Installers read the wire colours from the side of a network jack while they work. Design the marking for one side; the same blank serves both.

- Surface: flat white ABS, 19.7 mm long and 7.8 mm high.
- Two openings in it, each 2.6 x 2.1 mm, are to be covered. Their centres are 4.55 and 10.55 mm from the rear edge and 5.6 mm above the lower edge.
- Four wire slots above the surface, 3.5, 7.3, 11.1 and 14.9 mm from the rear edge; each needs its colours for two wiring schemes.
- Jacks sit side by side, so the marking may add 0.3 mm at most.
- Dry indoor use, handled with fingers.
- 4,000,000 a year.

Colours for two schemes on a small side are easier to print than to mould, so this is a self-adhesive PET film, printed and laminated on the roll and die-cut.

At 19.4 x 7 mm it nearly fills the surface. That spans all four slots, so each colour can stand below its own wire, and it covers both openings with film to stick down all round them. It stays just inside the surface's edges, where fingers would otherwise lift it. The corners are rounded to 0.4 mm for the same reason. The film adds only 0.1 mm to the side.

The model, in CadQuery:

```python
"""Label."""

import cadquery as cq

LABEL_L = 19.4
LABEL_H = 7
LABEL_T = 0.1
LABEL_R = 0.4

result = (
    cq.Workplane("XY")
    .rect(LABEL_L, LABEL_H)
    .extrude(LABEL_T)
    .edges("|Z")
    .fillet(LABEL_R)
)
```
